The lower end of a ball screw in a robot's leg turns in this part, which passes the screw's thrust to the leg's backbone. Origin: screw axis, at the top of a motor plate that hangs below; z up.
- Bearings: two angular contact, 12 × 28 × 8, from z 0 to 16. The screw above them is 16 mm thick.
- Thrust: 2,600 N at peak, pulling upward.
- Backbone: face at x −28.5, with M5 clearance holes at y 14 and −21, z 8 and 29, and 5.03 dowel holes at y 3 and −10, z 18.
- Motor plate: its 24 mm hole round the screw leaves a rim that keeps the bearings from dropping out; M4 posts from below at (18.5, 15) and (−9.5, −22.5).
- Leg cover: against y −28; M3 screws at x 18.5, z 6, 18 and 30.
- The nut, 28 mm across, comes down to z 26 and should land on a rubber ring 29 × 17 × 6.
- A rib of the backbone, 14 mm high, stands at y 20.5, from z 10 up. A sliding bar passes at y 22; the nut's bracket comes down to z 48.
- Yearly need: 20.

The thrust pulls the screw upward, so the bearings go in from below and press against a shoulder above them. It is 4 mm thick. Over the 28 mm bore's edge, 2,600 N shears it with 2,600/(π × 28 × 4) = 7 MPa.

On top of that shoulder lies the rubber ring, in a 32 mm pocket that is open upward. The nut dips into the pocket at the end of its travel, so stop and bearings share 36 mm of height.

The screw stands 28.5 mm off the backbone, and the thrust tries to tip the block with 74 N m. It pivots on its upper edge, and each lower M5 screw takes about 1.2 kN. Two pressed-in dowels carry the thrust itself, so the screws needn't hold by friction. The one nearer the screw's axis takes 2,600 × 10/13 = 2,000 N.

With bores, threads and dowel seats on four faces, a block milled from 6061-T6 is the simplest body. The threads for posts and cover are cut straight into it. It is left bare, as the leg's cover shields it.

The part in CadQuery (millimetres):

```python
"""Bearing block B, drawn in the leg's frame: the screw's axis is at x 31.5, y -48, and the brief's z 0 is at z 250.
Its twin, block A, is built first, with y reversed, and mirrored at the end."""

import cadquery as cq

CORNER_X = 267
PITCH = {3: 0.5, 4: 0.7, 5: 0.8, 6: 1}
LEAD_IN = 0.5
TIGHT = 0.01
BEARINGS = {"6800": (10, 19, 5), "6801": (12, 21, 5), "6903": (17, 30, 7), "7001": (12, 28, 8)}
DOWEL_L = 12
DOWEL_SEAT = 4.98
DOWEL_OUT = 5
BEAM_OUT = 152
HIP_X = BEAM_OUT - CORNER_X
OUTPUT_Z = 110
COVER_BACK = 78
COVER_WALL = 2
BLOCK_SCREW_X, BLOCK_SCREW_Z = 50, (256, 268, 280)
SPINE_IN = HIP_X + OUTPUT_Z
SPINE_T = 8
SPINE_OUT = SPINE_IN + SPINE_T
SPINE_BACK = COVER_BACK - COVER_WALL
SCREW_AT = (31.5, 48)
SCREW_Z = 266
BLOCK_Z, BLOCK_TOP, BLOCK_FRONT, BLOCK_OUT, BLOCK_SCREWS = 250, 286, 28, 55, [(y, z) for y in (34, 69) for z in (258, 279)]
BLOCK_DOWELS = [(45, 268), (58, 268)]
POSTS = [(50, 33), (22, 70.5)]


def drill(plane, points, d, depth):
    return plane.pushPoints(points).circle(d / 2).extrude(depth)


def tap(plane, points, m, depth):
    """Blind tapped holes: the thread at its major diameter, and the core hole two pitches deeper."""
    thread = drill(plane, points, m, depth)
    return thread.union(drill(plane, points, m - PITCH[m], depth + 2 * PITCH[m]))


def make_bearing_block_a():
    bottom = cq.Workplane("XY", origin=(0, 0, BLOCK_Z))
    inside = cq.Workplane("YZ", origin=(SPINE_OUT, 0, 0))
    back = cq.Workplane("XZ", origin=(0, SPINE_BACK, 0))

    housing = (
        cq.Workplane("XY", origin=(SPINE_OUT, BLOCK_FRONT, BLOCK_Z))
        .box(BLOCK_OUT - SPINE_OUT, SPINE_BACK - BLOCK_FRONT, BLOCK_TOP - BLOCK_Z, centered=False)
        .edges("|Z and >X and <Y")
        .fillet(4)
        .cut(drill(bottom, [SCREW_AT], BEARINGS["7001"][1] - TIGHT, SCREW_Z - BLOCK_Z))  # seat of two 7001 bearings
        .faces("<Z")
        .edges(cq.selectors.RadiusNthSelector(-1))
        .chamfer(LEAD_IN)
    )
    return (
        housing.cut(drill(bottom, [SCREW_AT], 22, BLOCK_TOP - BLOCK_Z))
        .cut(drill(cq.Workplane("XY", origin=(0, 0, SCREW_Z + 4)), [SCREW_AT], 32, BLOCK_TOP - SCREW_Z))  # room for the buffer and the nut
        .cut(tap(inside, BLOCK_SCREWS, 5, 10.5))
        .cut(drill(inside, BLOCK_DOWELS, DOWEL_SEAT, DOWEL_L - DOWEL_OUT))
        .cut(tap(bottom, POSTS, 4, 9.5))
        .cut(tap(back, [(BLOCK_SCREW_X, z) for z in BLOCK_SCREW_Z], 3, 10))
    )


part = make_bearing_block_a()

result = part.mirror("XZ")
```
